Middle of a robot's face, round both eyes; two a year. Datum: midway between the eyes' centres, which are 82 mm apart.

- Eyes: balls of 18.7 mm radius that turn 31.5 degrees to each side of straight ahead. Moving upper lids sweep to 20.9 mm radius and stop 33 degrees below level; below that the eye must look closed in.
- Each eye turns on an upright screw under its centre, whose 3 mm tip ends 21.5 mm below the datum.
- A plate inside ends 18 mm ahead of the datum. A 2.5 mm dowel, 16.9 mm below the datum, stands 6 mm out of it and aligns mask and eyes.
- M2 screws enter the plate's side edges, 53.8 mm out, 16.9 mm down, 44 and 52 mm back.
- Ear discs of 42 mm radius, centred 77 mm back, cover everything beyond 56 mm out.
- A forehead piece meets the top edge, 18 mm up in the middle and 25 mm above the eyes; a jaw meets the bottom, 23 mm down. Both are bonded on.
- Lid rods move behind the nose, 11.5 mm to each side; their cranks swing beside them, 15.5 to 22.2 mm out with their screw bosses.

The dishes sunk round the eyes face 18 degrees outward, each to its own side, so their walls can't leave a simple mould, and two a year pay for no complex one. The mask is therefore sintered in PA12 and painted silver.

Each socket is a sphere of 21.7 mm radius, 0.8 mm outside the moving lid, behind a 36 mm opening turned 18 degrees outward, which follows the curve of the face. The upper lid stops 33 degrees below level, so a fixed lower lid is printed in from 37 degrees down. Its inner radius of 19.6 mm leaves 0.9 mm to the eyeball.

The dowel decides where the mask sits, because such small gaps would show any shift. Its hole is drilled after printing, to 2.6 mm. A tab on each side, 2 mm thick, takes two M2 screws under the ear disc, so no screw shows.

Behind the nose a pocket and two 4 mm slots make way for cranks and rods. A shallow groove, 0.8 mm wide and 0.6 mm deep, runs down the nose as a seam line. Round each eye the edge of an oval dish, 61 by 41 mm, is the line; the dish takes away the groove cut there, but for a trace at its outer end.

The model, in build123d:

```python
"""Eye mask. Forward is -y, up is +z; the origin lies 77 mm behind the brief's datum, midway between the ear discs."""

import math
from functools import cache
from build123d import *

PLATE = 4.76
CLEAR = {2: 2.4, 3: 3.4, 4: 4.5, 5: 5.5, 6: 6.6}
SKIN = 2
MASK_PLAN = [(0, -107), (22, -104), (41, -99), (57, -91), (67, -79), (71, -60), (70, -40)]
MASK_ROWS = [(-23, 4), (-12, 1), (0, 0), (13, 1.5), (26, 6)]  # z, set back
MASK_BROW = [(0, 18), (14, 20), (30, 24), (52, 25), (75, 21)]
MASK_ROOM = [(0, -88), (24, -84), (41, -72), (52, -60), (54, -48)]
MASK_SEAM = (0.8, 0.6)  # wide and deep: down the nose; round each eye the dish takes nearly all of it away
EAR_X = 56
EAR_R = 42
EYE_X = 41
EYE_Y = -77
EYE_SPLAY = 18
EYE_OPENING = 35
SOCKET_R = 21.7
DISH = (61, 41, 9)
LID_R = (19.5, 20.9)
LOWER_LID = -37
HEAD_PLATE_TOP = -14.5
HEAD_PLATE_Z = HEAD_PLATE_TOP - PLATE
LID_ROD_X = 11.5
MASK_LUGS = (-33, -25)
LUG_Z = HEAD_PLATE_Z + PLATE / 2
MASK_SEAT, MASK_PIN = -95, (2.5, 12)  # the head plate's tongue bears behind the nose, and a dowel there sets the mask to the eyes
CUT, KEEP = Mode.SUBTRACT, Mode.INTERSECT
SIDES = (1, -1)
X, Y, Z = Vector(1, 0, 0), Vector(0, 1, 0), Vector(0, 0, 1)


def polar(r, angle):
    return r * math.cos(math.radians(angle)), r * math.sin(math.radians(angle))


def at(point, way=Z, x=None):
    """A place whose z axis points along way."""
    return Plane(origin=tuple(point), x_dir=x, z_dir=way).location


def mirrored(half):
    """The corners of one side, followed by those of the other."""
    return [*half, *[(-p[0], *p[1:]) for p in reversed(half) if p[0]]]


def corners(points):
    """For each corner (x, y[, radius]) of a closed outline: its point, radius, the ways in and out, and the angle that it turns to the left."""
    spots = [Vector(p[0], p[1]) for p in points]
    for k, p in enumerate(points):
        a, b = (spots[k] - spots[k - 1]).normalized(), (spots[(k + 1) % len(spots)] - spots[k]).normalized()
        yield spots[k], p[2] if len(p) > 2 else 0, a, b, math.atan2(a.cross(b).Z, a.dot(b))


def inset(points, by):
    """The outline moved to its left, which is inward if it runs counterclockwise."""
    return [(*tuple(p + Z.cross(a + b).normalized() * (by / math.cos(turn / 2)))[:2], r and r - math.copysign(1, turn) * by) for p, r, a, b, turn in corners(points)]


def outline(points):
    """A face of lines and arcs through corners (x, y[, radius])."""
    ends, edges = [], []
    for p, r, a, b, turn in corners(points):
        reach = r * math.tan(abs(turn) / 2)
        ends.append((p - a * reach, p + b * reach))
        if reach > 1e-6:
            edges.append(Edge.make_tangent_arc(ends[-1][0], a, ends[-1][1]))
    edges += [Edge.make_line(u[1], v[0]) for u, v in zip(ends, ends[1:] + ends[:1]) if (u[1] - v[0]).length > 1e-6]
    face = Face(Wire(edges))
    return face if face.normal_at().Z > 0 else -face


def oblong(x0, x1, y0, y1, r=0):
    return [(x0, y0, r), (x1, y0, r), (x1, y1, r), (x0, y1, r)]


def prism(face, start, end, plane=Plane.XY):
    """The face, laid in the plane and extruded from start to end along its normal."""
    return Solid.extrude(plane.offset(start) * face, plane.z_dir * (end - start))


def turned(points):
    """The solid of revolution about z of corners (r, z[, radius])."""
    return Solid.revolve(Plane.XZ * outline(points), 360, Axis.Z)


def rod(d, start, way, length):
    return Solid.make_cylinder(d / 2, length, Plane(origin=tuple(start), z_dir=way))


def drilled(holes):
    """The rooms of holes, each a dict: at, along, d, depth; tap and tap_depth; countersink; ream. A thread is drawn at its major diameter."""
    rooms = []
    for h in holes:
        core = h.get("ream", h["d"]) / 2
        side = [(h["tap"] / 2, 0), (h["tap"] / 2, h["tap_depth"]), (core, h["tap_depth"])] if "tap" in h else [(core, 0)]
        if "countersink" in h:
            side = [(h["countersink"] / 2, 0), (core, h["countersink"] / 2 - core)]
        rooms.append(at(h["at"], h["along"]) * turned([(0, 0), *side, (core, h["depth"]), (0, h["depth"] + 0.6 * core)]))
    return rooms


def plain(start, way, d, deep, **more):
    return dict(at=tuple(start), along=tuple(way), d=d, depth=deep, **more)


def ear_pockets(grow, deeper=0):
    return [rod(2 * (EAR_R + 0.4 + grow), (s * (EAR_X - grow - deeper), 0, 0), X * s, 40) for s in SIDES]


@cache
def mask_front():
    """All that lies under the mask's top edge."""
    ridge = Edge.make_spline([Vector(x, z) for x, z in mirrored(MASK_BROW[::-1])])
    x, z = MASK_BROW[-1]
    return prism(Face(Wire([ridge, *Wire.make_polygon([(-x, z), (-x, -70), (x, -70), (x, z)], close=False).edges()])), 0, 120, Plane.XZ)


def eye_frame(s):
    """At the eye's centre: z looks out through the mask's opening, y is up."""
    out = Vector(*polar(1, s * EYE_SPLAY - 90))
    return at((s * EYE_X, EYE_Y, 0), out, Z.cross(out))


def lid_wedge(low, high):
    """What lies between two elevations, seen along the lids' axis."""
    return prism(outline([(0, 0), *[(-y, z) for y, z in (polar(40, a) for a in (low, (low + high) / 2, high))]]), -30, 30, Plane.YZ)


def ball(r):
    return Solid.make_sphere(r, Plane(origin=(0, 0, 0), x_dir=(0, 1, 0), z_dir=(1, 0, 0)))


def mask_section(z, back):
    edges = []
    for s in SIDES:
        points = [Vector(s * x * (1 - back / 110), y + back * (y - MASK_PLAN[-1][1]) / (MASK_PLAN[0][1] - MASK_PLAN[-1][1]), z) for x, y in MASK_PLAN]
        edges.append(Edge.make_spline(points))
    return Wire([*edges, Edge.make_line(edges[0] @ 1, edges[1] @ 1)])


def mask_holes():
    return [plain((0, MASK_SEAT, LUG_Z), -Y, MASK_PIN[0] + 0.1, MASK_PIN[1] / 2 + 0.5)]


def block(w, l, z0, z1, r=0, middle=(0, 0)):
    return prism(outline(oblong(middle[0] - w / 2, middle[0] + w / 2, middle[1] - l / 2, middle[1] + l / 2, r)), z0, z1)


rim = math.sqrt(SOCKET_R**2 - EYE_OPENING**2 / 4)
blank, (wide, deep) = Solid.make_loft([mask_section(*row) for row in MASK_ROWS]), MASK_SEAM
with BuildPart() as mask:
    add(blank)
    add(block(wide, 30, MASK_ROWS[0][0], MASK_BROW[0][1] + 1, middle=(0, MASK_PLAN[0][1])) - Pos(0, deep) * blank, mode=CUT)
    add(mask_front(), mode=KEEP)
    add(ear_pockets(0), mode=CUT)
    add(prism(outline(mirrored([*MASK_ROOM, (MASK_ROOM[-1][0], -30)])), -30, 30), mode=CUT)
    add(prism(outline(oblong(-23, 23, MASK_SEAT, -70, 4)), -20.5, 15.5), mode=CUT)  # room for the lids' cranks
    add(prism(outline(oblong(-12, 12, -85, -70, 3)), -30, 0), mode=CUT)
    add(prism(outline(oblong(-9, 9, -26, -21.5, 1)), 90, 110, Plane.XZ), mode=CUT)  # the notch over the mouth
    for s in SIDES:
        centre, eye = Pos(s * EYE_X, EYE_Y, 0), eye_frame(s)
        add(prism(outline(oblong(-92, -70, 0, 17.4, 2)), s * (LID_ROD_X - 2), s * (LID_ROD_X + 2), Plane.YZ), mode=CUT)
        plan = oblong(-DISH[0] / 2, DISH[0] / 2, -DISH[1] / 2, DISH[1] / 2, DISH[1] / 2 - 1)
        oval, inner = (prism(Pos(-s * DISH[2], 0) * outline(inset(plan, by)), 5, 40) for by in (0, wide))
        add(eye * (oval - inner) - Pos(-eye.z_axis.direction * deep) * blank, mode=CUT)
        add(eye * (oval & turned([(0, rim - 0.7), (EYE_OPENING / 2, rim - 0.7), (45, rim + 2), (45, 30), (0, 30)])), mode=CUT)
        add([centre * turned([(0, -SOCKET_R, 0), (SOCKET_R, -SOCKET_R, SOCKET_R), (SOCKET_R, 40), (0, 40)]).rotate(Axis.X, -90), eye * rod(EYE_OPENING + 1, (0, 0, 0), Z, 30)], mode=CUT)
        add(centre * prism(outline(oblong(-2.2, 2.2, -2.2, 30, 2.1)), -25, -20), mode=CUT)  # for the tip of the eye's pivot
        lower = (ball(SOCKET_R + 0.3) - ball(LID_R[0] + 0.1)) & lid_wedge(-68, LOWER_LID)
        add(centre * (lower & Solid.make_box(38, 40, 40, Plane((-19, -40, -40)))))
        tab = outline(oblong(MASK_ROOM[-1][1] + 1, MASK_LUGS[1] + 4, LUG_Z - 5.5, LUG_Z + 2.7, 1))
        add(prism(tab, s * (EAR_X - SKIN), s * EAR_X, Plane.YZ))
    add([*[rod(CLEAR[2], (-80, y, LUG_Z), X, 160) for y in MASK_LUGS], *drilled(mask_holes())], mode=CUT)

result = mask.part
```
